A robot parks its gauges along the edge of a table, and this part holds one of them. The arm brings the gauge in level from the front, lowers it and lets go.

The gauge, at most 5 kg, has a 75 mm neck below a collar of 83 mm. Two opposite pins, 7.5 mm wide and 98 mm over their tips, stand out of the collar, their undersides 5 mm above its own. Parked, it must not slide out or turn.

Datum is the table's side face at the station's middle. A bar 20 mm thick runs along that face; the part sits on top of it, on two M5 threads 10 mm out and 44 mm either side. The gauge's axis parks 80 mm out. Stations repeat every 112 mm. Each cell has four, so 100 a year. Oil mist is present.

An open fork lets the neck in from the front. I make it from 15 mm 6061-T6: a laser blank, then outline and pockets milled, tumbled and powder coated black. At this quantity no mould pays.

The gap is 76 mm and opens to 90 mm at the tips to forgive a slightly wrong approach. It is 111.6 mm wide, which leaves 0.4 mm to the next station.

Three levels do the holding. A channel 84 mm wide and 4 mm deep lets the collar travel in low while its pins pass above the prongs. At the parking point a round seat goes 3 mm deeper, so the gauge cannot slide out until it is lifted. Two notches, 8 mm wide and as deep as the seat, catch the pins and stop it turning. They run straight out through the fork's sides: round ends, 100 mm over them, would take the full 7.5 mm width only to 94.8 mm, so pins with square tips, 98 mm over them, would catch there and not drop in. Under the seat and the notches 8 mm of metal remains.

Five kilograms at 60 mm from the bar gives 2.9 N m, under 1 MPa at the root. The screw heads are sunk.

The part in build123d (millimetres):

```python
"""Parking fork."""

from dataclasses import dataclass
from functools import cache
from build123d import *

STATION_PITCH = 112
FORK_L, FORK_T, FORK_GAP, FORK_SEAT, FORK_LEDGE, FORK_SCREW = 160, 15, 76, 80, 4, 44
FORK_SINK, FORK_NOTCH = 3, 8  # a tool's collar drops into a round seat, and its two pins into notches
RACK_T = 20
CLEARANCE = {2: 2.4, 3: 3.4, 4: 4.5, 5: 5.5, 6: 6.6, 8: 9}
CAP_HEAD = {2: 3.8, 3: 5.5, 4: 7, 5: 8.5, 6: 10, 8: 13}  # ISO 4762


@dataclass
class Holes:
    """A pattern of like holes. Each spot lies on the face, with its z out of the work."""
    spots: list
    d: float
    depth: float
    tap: float = 0
    tap_depth: float = 0
    sink: float = 0
    bore: float = 0
    bore_depth: float = 0
    reamed: bool = False
    through: bool = True
    pitch: float = 0  # of a fine thread


def counterbored(size, thickness, seat, spots):
    return Holes(spots, CLEARANCE[size], thickness, bore=CAP_HEAD[size] + 1, bore_depth=seat)


def drill(*patterns):
    """Cuts the patterns into the piece that is being built."""
    for holes in patterns:
        with Locations(*holes.spots):
            if holes.bore:
                CounterBoreHole(holes.d / 2, holes.bore / 2, holes.bore_depth, holes.depth)
            if holes.sink:
                CounterSinkHole(holes.d / 2, holes.sink / 2, holes.depth, 90)
            elif holes.depth > holes.tap_depth and not holes.bore:
                Hole(holes.d / 2, holes.depth)
            if holes.tap:
                Hole(holes.tap / 2, holes.tap_depth)


def outline(points, plane=Plane.XY):
    """A polygon. A third number at a corner is a chamfer, or a radius where "round" follows."""
    with BuildSketch(plane) as sketch:
        with BuildLine():
            Polyline(*[p[:2] for p in points], close=True)
        make_face()
        for u, v, size, *how in (p for p in points if len(p) > 2):
            corner = sketch.vertices().sort_by_distance((u, v, 0))[0]
            fillet(corner, size) if how else chamfer(corner, size)
    return sketch.sketch


def fork_mouth(width):
    with BuildSketch() as mouth:
        with Locations((0, -(FORK_SEAT + FORK_L) / 2)):
            SlotCenterToCenter(FORK_L - FORK_SEAT, width, rotation=90)
    return mouth.sketch


def fork_seat():
    with BuildSketch() as seat:
        with Locations((0, -FORK_SEAT)):
            Circle(FORK_GAP / 2 + FORK_LEDGE)
    return seat.sketch


def fork_notches():
    with BuildSketch() as notches:
        with Locations((0, -FORK_SEAT)):
            Rectangle(STATION_PITCH, FORK_NOTCH)  # out through both sides, so that square pin tips drop in
    return notches.sketch


def fork_outline():
    half, gap = STATION_PITCH / 2 - 0.2, FORK_GAP / 2
    side = [(half, 0, 2, "round"), (half, -FORK_L, 3, "round"), (gap + 7, -FORK_L), (gap, -FORK_L + 18)]
    with BuildSketch() as fork:
        add(outline([(-x, y, *rest) for x, y, *rest in side] + side[::-1]))
        add(fork_mouth(FORK_GAP), mode=Mode.SUBTRACT)
    return fork.sketch


def fork_holes():
    return [counterbored(5, FORK_T, 5.5, [Pos(side * FORK_SCREW, -RACK_T / 2, FORK_T) for side in (-1, 1)])]


@cache
def make_fork():
    with BuildPart() as fork:
        extrude(fork_outline(), amount=FORK_T, dir=(0, 0, 1))
        extrude(Pos(0, 0, FORK_T) * fork_mouth(FORK_GAP + 2 * FORK_LEDGE), amount=-FORK_LEDGE, mode=Mode.SUBTRACT)  # the tool's collar comes in over this ledge
        for pocket in (fork_seat(), fork_notches()):
            extrude(Pos(0, 0, FORK_T) * pocket, amount=-FORK_LEDGE - FORK_SINK, mode=Mode.SUBTRACT)
        drill(*fork_holes())
    return fork.part


result = make_fork()
```
